- The piece by which a robot holds a fry basket, and by which the basket sits in its cradle. 400 a year.
- Datum: centre of its underside; y toward the basket, z up.
- Two gripper fingers close on it at x = ±30 with 300 N each. Each has two 6 mm pins at y = ±9, z = 14, reaching 6 mm in.
- The flat cradle has two 6 mm pins at x = ±19, y = 0, 13 mm tall, and two screw heads at y = ±6.5, 9.5 mm across and 2.8 mm high.
- Four 5 mm handle wires run along y at x = ±4.5 and ±13.5, with axes at z = 24.5. They are welded on.
- An 8 mm hand loop meets the front at y = -25, x = ±21, z = 16.
- The full basket weighs 2.4 kg, centred 240 mm behind.
- Hot oil, steam, dishwasher.

Everything meets on five faces of a small box, so I fold a tray, 60 x 50 mm with 22 mm walls, from 304 sheet. The handle wires rest on its end walls.

The fingers set the thickness. A side wall is 40 mm long after the corner reliefs, and 300 N acts about 12 mm above the floor. In 2 mm sheet that is 135 MPa. In 1.5 mm it would be about 235 MPa, beyond the 205 MPa at which annealed 304 may yield.

The basket's overhang is 2.4 x 9.81 x 0.24 = 5.7 N m. Across pins 18 mm apart, on two sides, each hole carries about 157 N.

All six holes are 6.2 mm, flared to 7.8 mm on the side where the pin enters. They are drilled in a jig after folding, so that they line up. A 14 x 26 mm window clears the screw heads.

Two tabs at each end flank the wires with 1 mm to spare; the rear tabs end in ears. Tumbling takes off the burrs.

CAD program (CadQuery, mm):

```python
"""Basket grip. A folded tray with two tabs at each end. The handle's wires lie between the tabs, and the rear ones end in ears."""

import cadquery as cq

GRIPPER_PINS = 9
WIDTH, DEEP, T = 60, 50, 2
SIDE, TAB, FRONT, REAR, EAR = 22, (17, 25), 34, 41, 12
WINDOW = (14, 26)
HOLE, FLARE = 6.2, 7.8
LIFT_PINS, PIN_Z = 19, 14


def folded(width, length, rim, t):
    """Sheet bent up along two edges, running along y. The inside radius of the bends is one thickness."""
    outside = (
        cq.Workplane("XY")
        .box(width, length, rim, centered=(True, True, False))
        .edges("|Y and <Z")
        .fillet(2 * t)
    )
    inside = (
        cq.Workplane("XY", origin=(0, 0, t))
        .box(width - 2 * t, length, rim - t, centered=(True, True, False))
        .edges("|Y and <Z")
        .fillet(t)
    )
    return outside.cut(inside)


def pan(width, deep, rim, t):
    """A panel with all four edges folded up to rim and its corners relieved."""
    sides = folded(width, deep - 5 * t, rim, t)
    ends = folded(deep, width - 5 * t, rim, t).rotate((0, 0, 0), (0, 0, 1), 90)
    return sides.union(ends)


y = DEEP / 2
tab_w = TAB[1] - TAB[0]

grip = pan(WIDTH, DEEP, SIDE, T)

front_tab = (
    cq.Workplane("XY", origin=(TAB[0], -y, SIDE))
    .box(tab_w, T, FRONT - SIDE, centered=False)
    .edges("|Y and >Z")
    .fillet(2)
)
rear_tab = (
    cq.Workplane("YZ", origin=(TAB[0], 0, 0))
    .moveTo(y - T, SIDE)
    .lineTo(y - T, REAR - 2 * T)
    .tangentArcPoint((2 * T, 2 * T))
    .lineTo(y - T + EAR, REAR)
    .lineTo(y - T + EAR, REAR - T)
    .lineTo(y + T, REAR - T)
    .tangentArcPoint((-T, -T))
    .lineTo(y, SIDE)
    .close()
    .extrude(tab_w)
)
for tab in (front_tab, rear_tab):
    grip = grip.union(tab).union(tab.mirror("YZ"))

window = cq.Workplane("XY").rect(*WINDOW).extrude(T).edges("|Z").fillet(6)
grip = grip.cut(window)  # clears the cradle's screws

# Flared holes: the fingers' pins enter from both sides, the cradle's from below.
for face, pins, z in (("<X", GRIPPER_PINS, PIN_Z), (">X", GRIPPER_PINS, PIN_Z), ("<Z", LIFT_PINS, 0)):
    grip = (
        grip.faces(face)
        .workplane(origin=(0, 0, z))
        .pushPoints([(-pins, 0), (pins, 0)])
        .cskHole(HOLE, FLARE, 90, depth=T)
    )

result = grip
```
